In the slow stage of a robot joint, three of these gears run between a sun and a fixed ring.

- Sun 21 teeth, ring 57 teeth, module 1.5, pressure angle 20°, centre distance 29.25 mm.
- Peak tooth load: 2.28 kN at the sun and the same at the ring, for a second at a time, in both directions.
- The gear turns on a fixed pin of 9.99 mm with a caged needle set 10 × 14 × 10, at 380 rpm.
- Hardened washers, 16 mm across, stand 11 mm apart on either side.
- Grease lubrication, sealed from water.
- 3,600 gears a year.

Ring and sun fix the count: (57 - 21) / 2 = 18 teeth, just above the 17 at which a 20° tooth becomes undercut.

The needles run directly in the bore. An extra race would take metal from under the teeth. With a 14.01 mm bore, 4.6 mm remain below the roots, three times the module.

Nominal tooth stress is 2,280 / (10.9 × 1.5) = 139 MPa. The tooth's form raises it about 3.3 times, to 460 MPa at the root, and each tooth is bent both ways. Case-hardened 16MnCr5 gives the hard flanks and raceway that this needs, over a tough core.

The blank is turned from bar, with the bore open at both ends for a mandrel, and hobbed. After hardening, raceway and end faces are ground, as both carry running contact. A length of 10.9 mm leaves 0.1 mm of play between the washers. Edges are chamfered 0.3 mm.

CAD program (FreeCAD, mm):

```python
"""Output planet."""

import math

import FreeCAD as App
import Part
from FreeCAD import Vector


def spaced(count, first=0):
    return tuple(first + 360 / count * k for k in range(count))


def polar(r, angle):
    return Vector(r * math.cos(math.radians(angle)), r * math.sin(math.radians(angle)), 0)


EDGE = 0.3
GEAR_L = 36
MODULE, PLANET, WIDTH = 1.5, 18, 11
PRESSURE_ANGLE, BACKLASH, END_PLAY = 20, 0.03, 0.1
TIP_D = MODULE * (PLANET + 2)
NEEDLE_D = 14
RACE_PLAY = 0.01
PLANET_BORE = NEEDLE_D + RACE_PLAY


def sleeve(outside, bore, length, edge=EDGE):
    """A tube on the Z axis, with all its rims chamfered."""
    tube = Part.makeCylinder(outside / 2, length).cut(Part.makeCylinder(bore / 2, length))
    rims = [e for e in tube.Edges if isinstance(e.Curve, Part.Circle)]
    return tube.makeChamfer(edge, rims)


def flank(module, teeth, thickness, root_r, tip_r, count=3):
    """(radius, angle from the tooth's middle) up one involute flank."""
    pitch_r, alpha = module * teeth / 2, math.radians(PRESSURE_ANGLE)
    base_r, involute = pitch_r * math.cos(alpha), lambda a: math.tan(a) - a
    low = max(root_r, base_r)
    radii = [low + (tip_r - low) * (k / (count - 1)) ** 1.3 for k in range(count)]
    points = [(r, math.degrees(thickness / pitch_r / 2 + involute(alpha) - involute(math.acos(base_r / r)))) for r in radii]
    return [(root_r, points[0][1])] * (root_r < base_r) + points


def toothed(teeth, side):
    """A wheel's outline from one flank; its first tooth lies on +X."""
    edges = []
    for middle in spaced(teeth):
        up, down = ([polar(r, middle + way * half) for r, half in side] for way in (-1, 1))
        following = polar(side[0][0], middle + 360 / teeth - side[0][1])
        if len(side) > 3:
            edges.append(Part.makeLine(up[0], up[1]))
        edges.append(Part.Arc(*up[-3:]).toShape())
        edges.append(Part.makeLine(up[-1], down[-1]))
        edges.append(Part.Arc(down[-1], down[-2], down[-3]).toShape())
        if len(side) > 3:
            edges.append(Part.makeLine(down[1], down[0]))
        edges.append(Part.makeLine(down[0], following))
    return Part.Face(Part.Wire(edges))


def wheel_flank(module, teeth):
    return flank(module, teeth, module * math.pi / 2 - BACKLASH, module * (teeth / 2 - 1.25), TIP_D / 2 + 0.05)


# The blank's seam lies in a gap between two teeth
blank = sleeve(TIP_D, PLANET_BORE, WIDTH - END_PLAY)
blank = blank.rotated(Vector(0, 0, 0), Vector(0, 0, 1), 180 / PLANET)

outline = toothed(PLANET, wheel_flank(MODULE, PLANET))
gear = outline.translated(Vector(0, 0, -GEAR_L)).extrude(Vector(0, 0, 2 * GEAR_L))

result = blank.common(gear)
Part.show(result)
```
